- The padding of a recumbent exerciser's backrest.
- It is glued to a 12 mm board, about 375 tall and 327 at its widest, narrower at the top. Datum: the middle of the board's lower edge.
- Four T-nut flanges, 19 mm across, stand 1.2 mm proud of the board, at 68 and 295 up, 51 to each side.
- A 1 mm vinyl cover is stretched over the front and stapled behind the board. It has a sewn band, 96 mm wide, down the middle, which should stand out. Its inside is shaped to lie 31 mm in front of the board, 32.5 at the band.
- The rider leans on it with up to 600 N, for up to an hour.
- Sharp edges would wear the vinyl and press on the ribs.
- Indoors, 5 to 40 °C. 20,000 a year.

Spread over the board, about 0.11 m², 600 N is only some 5.5 kPa, so a 31 mm layer of polyurethane foam is enough. Cutting it from sheet would leave square edges to trim by hand. Moulding gives the finished form at once, and this volume pays for the tool.

The outline follows the board. The front edge is rounded by 23 mm all the way round, so no corner wears the vinyl or meets the ribs. The sides have 1.5° of draft. Down the middle a 96 mm band stands 1.5 mm proud, under the sewn band of the cover.

The foam fills the cover: it is 31 mm thick, 32.5 at the band, just what the cover has room for. With 30 mm, and 31.5 at the band, the vinyl would lie 1 mm slack and could crease.

The back is flat for glueing, apart from four pockets, 24 mm across and 3 deep, over the T-nuts. Without them the flanges would hold the foam off the board. The mould parts at this flat face, where a witness line is hidden.

The model, in CadQuery:

```python
"""Back foam. x runs up from 1.3 mm below the board's lower edge, z forward from the board's back."""

from math import radians, tan
import cadquery as cq

BOARD_T = 12
VINYL = 1
BAND_W = 96
BACK_SCREWS = [(x, y) for x in (69, 296) for y in (51, -51)]


def outline(*corners):
    """A polygon; a third number rounds that corner."""
    wire = cq.Wire.makePolygon([cq.Vector(*c[:2]) for c in corners], close=True)
    for x, y, *r in corners:
        if r:
            corner = min(wire.Vertices(), key=lambda v: (v.Center() - cq.Vector(x, y)).Length)
            wire = wire.fillet2D(r[0], [corner])
    return wire


BACK_SHAPE = (((0, -146, 36), (170, -176, 420), (378, -112, 58), (378, 112, 58), (170, 176, 420), (0, 146, 36)), 44, 24)


def pad(shape, under):
    """The upholstered form, its sides and front so far under the skin; a band stands proud along its middle."""
    corners, height, edge = shape
    body = (
        cq.Workplane("XY")
        .newObject(outline(*corners).offset2D(-under, "intersection"))
        .toPending()
        .extrude(height - 2 * under, taper=1.5)
        .faces(">Z")
        .edges()
        .fillet(edge - under)
    )
    rear, front, lean = corners[0][0], max(c[0] for c in corners), height * tan(radians(1.5))
    sections = []
    for side, y, rise in ((1, 1, -0.3), (1, -1, 1.5), (-1, -1, 1.5), (-1, 1, -0.3)):
        g = rise - under
        top = height + g - under
        section = outline(
            (rear - g, 0),
            (front + g, 0),
            (front + g - lean, top, edge + g),
            (rear - g + lean, top, edge + g),
        )
        plane = cq.Plane.named("XZ", origin=(0, -side * (BAND_W / 2 + y), 0))
        sections.append(section.moved(plane.location))
    band = cq.Solid.makeLoft(sections, True)
    return body.union(cq.Workplane(obj=band)).translate((0, 0, under))  # forward, to fill the cover


screws = (
    cq.Workplane("XY", origin=(0, 0, BOARD_T))
    .pushPoints(BACK_SCREWS)
    .circle(12)
    .extrude(3, taper=10)
)

result = (
    pad(BACK_SHAPE, VINYL)
    .cut(cq.Workplane("XY").box(1000, 1000, 2 * BOARD_T))
    .cut(screws)
)
```
